Between the steel column of a robot cart and the foot of its arm goes one joining piece; we need 20 a year. From the column's top face as datum: the column offers four M8 threads on a 76 mm square and a 30 mm cable hole. The arm's foot, 165 mm across with an 88 mm bore, brings four M8 screws on a 142 mm circle, at 45° to the column's sides, which reach 8.5 mm below it, and a hole for a 6 mm dowel at 71 mm from the centre, straight toward the cart's back. A plastic collar also has to be held down here, without rattling: its 3 mm floor lies on the datum round a 128.6 mm hole. Above that floor it is open to 157 mm, and its rim stands 17 mm high, clear of the foot. The arm can load the joint with 157 N m of tilt and 157 N m of twist.

The arm's foot will cover whatever holds this piece to the column, so those four M8 screws go in first, from above, with their heads sunk 8.5 mm. The foot then bolts into threads in the plate.

I turn it from C45 in two chuckings. It is 18 mm thick, which lifts the foot 1 mm over the collar's rim, and 156 mm across. Underneath, a 128 mm hub stands on the column and centres the collar. The step round it is 5.3 mm high: 3 mm for the collar's floor and 2.3 mm for a 3 mm O-ring, whose squeeze holds the collar down without a screw.

The step leaves 12.7 mm for the foot's M8 threads, and the screws fill 8.5 mm of it, 1.06 diameters, enough in steel. Tilt straight away from one screw adds only 157 N m / 0.142 m = 1110 N to it. A pilot 3 mm high and 87.9 mm across centres the arm, and the dowel's hole, turned to the cart's back, sets its angle.

The part in CadQuery (millimetres):

```python
"""Adapter plate."""

import cadquery as cq

CLEAR = {2: 2.4, 2.5: 2.9, 3: 3.4, 4: 4.5, 5: 5.5, 6: 6.6, 8: 9, 10: 11}  # ISO 273, medium
COUNTERBORE = {3: 5.8, 4: 8, 6: 11, 8: 14.5}
COLLAR_PLAY = 0.1
ADAPTER_D = 156
ADAPTER_T = 18
ADAPTER_HUB = 128
ADAPTER_BOLTS = 76
CABLE_HOLE = 30
ADAPTER_STEP = 5.3
ARM_FOOT_PCD = 142
ARM_FOOT_PIN = 71
COLLAR_BORE = 88

pilot = (COLLAR_BORE - COLLAR_PLAY) / 2

hub = cq.Workplane("XY").circle(ADAPTER_HUB / 2).extrude(ADAPTER_STEP).faces("<Z").edges().chamfer(1)
disc = (
    cq.Workplane("XY", origin=(0, 0, ADAPTER_STEP))
    .circle(ADAPTER_D / 2)
    .extrude(ADAPTER_T - ADAPTER_STEP)
    .edges("%CIRCLE")
    .chamfer(0.5)
)
spigot = (
    cq.Workplane("XY", origin=(0, 0, ADAPTER_T))
    .circle(pilot)
    .extrude(3)
    .faces(">Z")
    .edges()
    .chamfer(0.8)
)

plate = (
    disc.union(hub)
    .union(spigot)
    .copyWorkplane(cq.Workplane("XY", origin=(0, 0, ADAPTER_T + 3)))
    .hole(CABLE_HOLE)
    .edges(cq.selectors.RadiusNthSelector(0))
    .chamfer(0.5)
)

plate = (
    plate.copyWorkplane(cq.Workplane("XY", origin=(0, 0, ADAPTER_T)))
    .rarray(ADAPTER_BOLTS, ADAPTER_BOLTS, 2, 2)
    .cboreHole(CLEAR[8], COUNTERBORE[8], 8.5)
    .polarArray(ARM_FOOT_PCD / 2, 45, 360, 4)
    .hole(8)
    .pushPoints([(0, ARM_FOOT_PIN)])
    .hole(6)
)

result = plate
```
